Between a servo motor's housing and its encoder cover sits a plate that carries the rear bearing. Heights are from its face on the housing, positive toward the shaft's free end.

- Housing: 60 mm square with 10 mm corner recesses; bore 52 JS6 with an O-ring in its mouth; M3 threads at radius 31, at 32° and every 90°.
- Cover: rim at -7, bore 52 with an O-ring; M3 screws at radius 31, at 58° and every 90°, reaching 5 mm in.
- Bearing 10 x 26 x 8, front face at +3, free to slide as the housing warms. A wave washer behind it needs 1.5 mm and gives 40 N. Radial load 66 N.
- Encoder carrier: face at -9.5, 19 mm register, M2.5 screws at radius 21.8, at 120° and 300°.
- Three phase wires in a rubber bush, 8.4 x 4 mm, at radius 20.8 and 90°.
- An M3 earth screw.
- The connection board's solder ends begin at +9.
- 20,000 a year.

Bearing, encoder and housing must share one axis, so spigot, bearing seat and encoder register are turned in one chucking. The back's spigot and faces are turned too, the screw holes are drilled, and the rest stays as die cast A380.

The seat is G7, 26.007 to 26.028 mm, and 9.5 mm deep for the bearing plus its washer. The outer ring can slide as the housing grows. A web 3 mm thick backs the washer and carries the 19 mm register.

Between hub and rim the metal is cored out as a trough. Three 6 mm bosses rise from its floor, because the web alone is too thin for good threads. They give the carrier's and the earth screw's threads 7 mm.

On the back, a 2.5 mm high spigot centres the cover. The housing screws sink into 3.4 mm notches, so their 3 mm heads stay clear of the cover's rim. The cover's own threads run through the full 7 mm at the mirrored angles. The wire window tapers, which lets it leave the die and wedges the bush.

The part in build123d (millimetres):

```python
"""Rear shield."""

from functools import cache
from math import cos, radians, sin, tan
from build123d import *

FRAME = 60
RECESS, RECESS_R, EDGE_R = 10, 6, 1.5
FLANGE_T = 8.5
HOUSING_L = 80
SHIELD_T = 7
SHIELD_Z = -FLANGE_T - HOUSING_L
COVER_Z = SHIELD_Z - SHIELD_T
DRAFT, CORE_DRAFT, CAST_R = 1, 2.5, 0.8  # die castings: draft outside and on cores, inside corners
STOCK = 0.4  # left on cast faces that are turned
LEAD_IN = 0.3
SLIP = 0.03  # play of the spigots, on the diameter
TIE_R, TIE_ANGLE = 31, 32  # the tie screws stand as a pinwheel, the cover screws as its mirror image
TIE_ANGLES = [TIE_ANGLE + 90 * k for k in range(4)]
COVER_ANGLES = [90 - a for a in TIE_ANGLES]
TIE_POCKET_W = 7.2
TIE_POCKET_DEPTH = 3.4
POCKET_R = 0.6
M3_CLEAR = 3.4
PITCH = {2.5: 0.45, 3: 0.5, 4: 0.7, 5: 0.8}
STATOR_SEAT = 52
SPIGOT_L, SPIGOT_WALL = 3, 2.3
REAR_BEARING = (10, 15.1, 26)
HUB_WALL = 3
REAR_SEAT_FIT = 0.01
PAD_H, WEB_T, REGISTER_D = 2.5, 3, 19
PAD_Z = COVER_Z - PAD_H
REAR_SEAT_Z = PAD_Z + WEB_T
WIRE_WINDOW_Y = 20.8
WIRE_WINDOW = (8.4, 4)
BUSH_FLANGE_T = 1
EARTH_R, EARTH_ANGLE, BOSS_D, BOSS_H = 22, 54, 6, 7
CARRIER_SCREW_R = 21.8
CARRIER_ANGLES = [120, 300]
UP = (Align.CENTER, Align.CENTER, Align.MIN)
DOWN = (Align.CENTER, Align.CENTER, Align.MAX)


def polar(r, angle):
    return r * cos(radians(angle)), r * sin(radians(angle))


def run(depth, angle):
    """How far a drafted wall leans over that depth."""
    return abs(depth) * tan(radians(angle))


def rounded_polygon(corners):
    """corners: (x, y), or (x, y, radius)"""
    with BuildSketch() as sketch:
        Polygon(*[c[:2] for c in corners], align=None)
        for x, y, *radius in corners:
            if any(radius):
                fillet(sketch.vertices().sort_by_distance((x, y, 0))[0], *radius)
    return sketch.sketch


def section(*corners):
    """Half a section, as (radius, z), to revolve about z."""
    return Plane.XZ * rounded_polygon(corners)


def drill_depth(d, thread):
    return thread + 3 * PITCH[d]


def tapped_hole(d, thread, blind=True, drilled=None):
    """A countersunk ISO metric tapped hole, going down from each active location."""
    Cylinder(d / 2, thread, align=DOWN, mode=Mode.SUBTRACT)
    Cone(d / 2, d / 2 + 0.2, 0.2, align=DOWN, mode=Mode.SUBTRACT)
    if blind:
        Cylinder((d - PITCH[d]) / 2, drilled or drill_depth(d, thread), align=DOWN, mode=Mode.SUBTRACT)


def facing_back(x, y, z):
    return Location((x, y, z), (180, 0, 0))


def frame_outline(z, arm=FRAME):
    """Two crossed bars whose inside corners are the frame's recesses."""
    waist = FRAME - 2 * RECESS
    with BuildSketch(Plane.XY.offset(z)) as sketch:
        Rectangle(arm, waist)
        Rectangle(waist, arm)
        corners = sketch.vertices().sort_by_distance((0, 0, 0))
        fillet(corners[:4], RECESS_R)
        if arm == FRAME:
            fillet(sketch.vertices().sort_by_distance((0, 0, 0))[-8:], EDGE_R)
    return sketch.sketch


def screw_pockets(z, depth, angle, width, corner=False):
    """Four cored pockets round screw heads, open to the nearest side, or to the recess as well."""
    x, y = polar(TIE_R, angle)
    reach = 8
    with BuildPart() as pockets:
        with BuildSketch(Plane.XY.offset(z)):
            with PolarLocations(0, 4):
                with Locations((x - width / 2, y - width / 2)):
                    size = (width + reach * (corner or x > y), width + reach * (corner or y > x))
                    RectangleRounded(*size, width / 2 - 0.2, align=Align.MIN)
        extrude(amount=depth, taper=CORE_DRAFT + 1)
        fillet(pockets.edges().group_by(Axis.Z)[-1 if depth > 0 else 0], POCKET_R)
    return pockets.part


def spigot(bore, z, length):
    """From the root of a spigot to its chamfered end."""
    r, lead = (bore - SLIP) / 2, LEAD_IN * (1 if length > 0 else -1)
    return [(r, z), (r, z + length - lead), (r - LEAD_IN, z + length)]


SHIELD_PAD, SHIELD_FLOOR, REAR_SEAT_R = PAD_Z - SHIELD_Z, REAR_SEAT_Z - SHIELD_Z, (REAR_BEARING[2] + REAR_SEAT_FIT) / 2
SHIELD_FRONT = [(FRAME, 0), *spigot(STATOR_SEAT, 0, SPIGOT_L)]
SHIELD_BORE = [(REAR_SEAT_R + 0.5, SPIGOT_L), (REAR_SEAT_R, SPIGOT_L - 0.5), (REAR_SEAT_R, SHIELD_FLOOR), (REGISTER_D / 2, SHIELD_FLOOR)]
SHIELD_BACK = [(FRAME, -SHIELD_T), *spigot(STATOR_SEAT, -SHIELD_T, -PAD_H), (REGISTER_D / 2 + LEAD_IN, SHIELD_PAD), (REGISTER_D / 2, SHIELD_PAD + LEAD_IN)]
CARRIER_SCREWS = [polar(CARRIER_SCREW_R, a) for a in CARRIER_ANGLES]
EARTH_SCREW = polar(EARTH_R, EARTH_ANGLE)


def wire_window(depth, more=0):
    """The tapered window for the phase wires, with z = 0 at the floor of the shield's trough."""
    with BuildPart() as window:
        with BuildSketch(Plane.XY.offset(BUSH_FLANGE_T)):
            RectangleRounded(*[size + 2 * more for size in WIRE_WINDOW], 1.8 + more)
        extrude(amount=-depth - BUSH_FLANGE_T, taper=CORE_DRAFT + 2)
    return window.part


@cache
def shield_casting():
    """The rear shield as it leaves the die, parted at the face toward the housing."""
    top, back, pad = SPIGOT_L + STOCK, -SHIELD_T - STOCK, SHIELD_PAD - STOCK
    outer, seat, hole = STATOR_SEAT / 2 + STOCK, REAR_BEARING[2] / 2 - STOCK, REGISTER_D / 2 - STOCK
    rim, hub, lean = STATOR_SEAT / 2 - SPIGOT_WALL, REAR_BEARING[2] / 2 + HUB_WALL - 0.4, run(top - SHIELD_FLOOR, CORE_DRAFT)
    with BuildPart() as casting:
        extrude(frame_outline(STOCK), amount=SHIELD_T + 2 * STOCK, dir=(0, 0, -1), taper=DRAFT)
        revolve(section((0, pad), (outer - 0.1, pad), (outer + 0.1, back, CAST_R), (outer + 1, back), (outer + 1, STOCK),
                        (outer + 0.1, STOCK, CAST_R), (outer - 0.1, top), (0, top)), Axis.Z)
        # Cored bearing seat, and the trough between hub and rim
        floor = SHIELD_FLOOR + STOCK
        revolve(section((0, top), (seat + 0.15, top), (seat - 0.3, floor, CAST_R), (hole + 0.1, floor), (hole - 0.1, pad), (0, pad)), Axis.Z, mode=Mode.SUBTRACT)
        revolve(section((hub, top), (hub + lean, SHIELD_FLOOR, 1), (rim - lean, SHIELD_FLOOR, 1), (rim, top)), Axis.Z, mode=Mode.SUBTRACT)
        # Bosses for the carrier's screws and the earth screw
        with Locations([(x, y, SHIELD_FLOOR - 1) for x, y in [*CARRIER_SCREWS, EARTH_SCREW]]):
            Cone(BOSS_D / 2 + 0.3, BOSS_D / 2, BOSS_H - WEB_T + 1, align=UP)
        # Window for the phase wires
        with Locations((0, WIRE_WINDOW_Y, SHIELD_FLOOR)):
            add(wire_window(WEB_T + STOCK), mode=Mode.SUBTRACT)
        # Notches for the heads of the tie screws
        add(screw_pockets(back, TIE_POCKET_DEPTH + STOCK, TIE_ANGLE, TIE_POCKET_W, corner=True), mode=Mode.SUBTRACT)
    return casting.part


with BuildPart() as shield:
    add(shield_casting())
    revolve(section((0, 2 * SPIGOT_L), (FRAME, 2 * SPIGOT_L), *SHIELD_FRONT, *SHIELD_BORE, *SHIELD_BACK[::-1],
                    (FRAME, 2 * SHIELD_PAD), (0, 2 * SHIELD_PAD)), Axis.Z, mode=Mode.SUBTRACT)
    with Locations([polar(TIE_R, a) for a in TIE_ANGLES]):
        Hole(M3_CLEAR / 2)
    with Locations([facing_back(*polar(TIE_R, a), -SHIELD_T) for a in COVER_ANGLES]):
        tapped_hole(3, SHIELD_T, blind=False)
    with Locations([facing_back(x, y, SHIELD_PAD) for x, y in CARRIER_SCREWS]):
        tapped_hole(2.5, BOSS_H, blind=False)
    with Locations(facing_back(*EARTH_SCREW, SHIELD_PAD)):
        tapped_hole(3, BOSS_H, blind=False)

result = shield.part
```
